Inside a ring of UV lamps stands a thin mirror drum in two halves, 228.6 mm in inside diameter. Design what holds its lower end to the tower's base plate. Datum: the plate's top and the tower's axis, with 0 degrees to the robot's left. Screws, M3, come up through the plate at a radius of 111.1 mm, every 72 degrees from 0. Ten lamp holders, 34 mm high, stand outside, every 36 degrees from −90. Each sends an 8 mm sleeve with its lead inward, 12.5 mm above the plate. The drum starts 36 mm up and is fixed by M3 screws 43 mm up, at −72, 0, 72, 108, 180 and 252 degrees. Drum and ring must be earthed through an M4 screw that is fitted from inside at −63 degrees. The drum weighs under 2 kg, and people may lean on it with 80 N. One per robot, 40 a year.

Standard aluminium tube, 9 inches across with a 1/4 inch wall, has just the drum's inside diameter. Sawing off 50 mm of it gives a true round for the thin halves to be drawn against, with no rolling or welding.

The 50 mm height takes the ring past the lamp holders and leaves a 14 mm lap for the drum, with its screws in the middle of the lap.

The 6.35 mm wall allows M3 threads in the lower edge, 10 mm deep, with 1.7 mm of metal on either side. It also gives the six radial M3 screws full threads, so there are no loose nuts inside.

Ten 8.5 mm holes at 12.5 mm height let the sleeved leads through. The ring stays bare, so that drum, ring and earth screw touch metal to metal. The M4 earth hole lies under the drum's lap, out of the lamps' light.

The part in FreeCAD (millimetres):

```python
"""Drum ring."""

import math
import FreeCAD as App
import Part
from FreeCAD import Vector

RING_EARTH_ANGLE = -63  # the earth screw, fitted from inside
TUBES = 10
HOLDER_SPOUT = (24, 12.5)
RING_D, RING_WALL, RING_H, RING_TAP, LEAD_HOLE = 228.6, 6.35, 50, 10, 8.5  # tube 9 x 1/4 inch
RING_BOLT_R = (RING_D - RING_WALL) / 2
DRUM_LAP = 14


def polar(r, angle):
    return r * math.cos(math.radians(angle)), r * math.sin(math.radians(angle))


def ring_of(r, count, start=0):
    return [polar(r, start + 360 * k / count) for k in range(count)]


RING_BOLTS = ring_of(RING_BOLT_R, 5)
TUBE_ANGLES = [-90 + 360 * k / TUBES for k in range(TUBES)]
DRUM_BOLT_ANGLES = (-72, 0, 72)


def ring_seats(angles, z, r=RING_D / 2):
    """Points on the ring, each with its direction towards the axis."""
    return [(Vector(*polar(r, a), z), Vector(*polar(-1, a), 0)) for a in angles]


RING_SCREWS = ring_seats([a + side for side in (0, 180) for a in DRUM_BOLT_ANGLES], RING_H - DRUM_LAP / 2)


def ring_earth(way, r=RING_D / 2):
    """The place of the earth screw, under the drum's lap: at the earth angle (1) or its mirror image (-1)."""
    return ring_seats([way * RING_EARTH_ANGLE], RING_H - DRUM_LAP / 2, r)[0]


lead_angles = TUBE_ANGLES
earth = ring_earth(1)

ring = Part.makeCylinder(RING_D / 2, RING_H)
ring = ring.cut(Part.makeCylinder(RING_D / 2 - RING_WALL, RING_H))
for x, y in RING_BOLTS:
    ring = ring.cut(Part.makeCylinder(1.5, RING_TAP, Vector(x, y, 0)))
    ring = ring.cut(Part.makeCylinder(1.25, RING_TAP + 3, Vector(x, y, 0)))
for seats, d in ((RING_SCREWS, 3), ([earth], 4), (ring_seats(lead_angles, HOLDER_SPOUT[1]), LEAD_HOLE)):
    for point, inward in seats:
        ring = ring.cut(Part.makeCylinder(d / 2, 2 * RING_WALL, point, inward))

result = ring
Part.show(result)
```
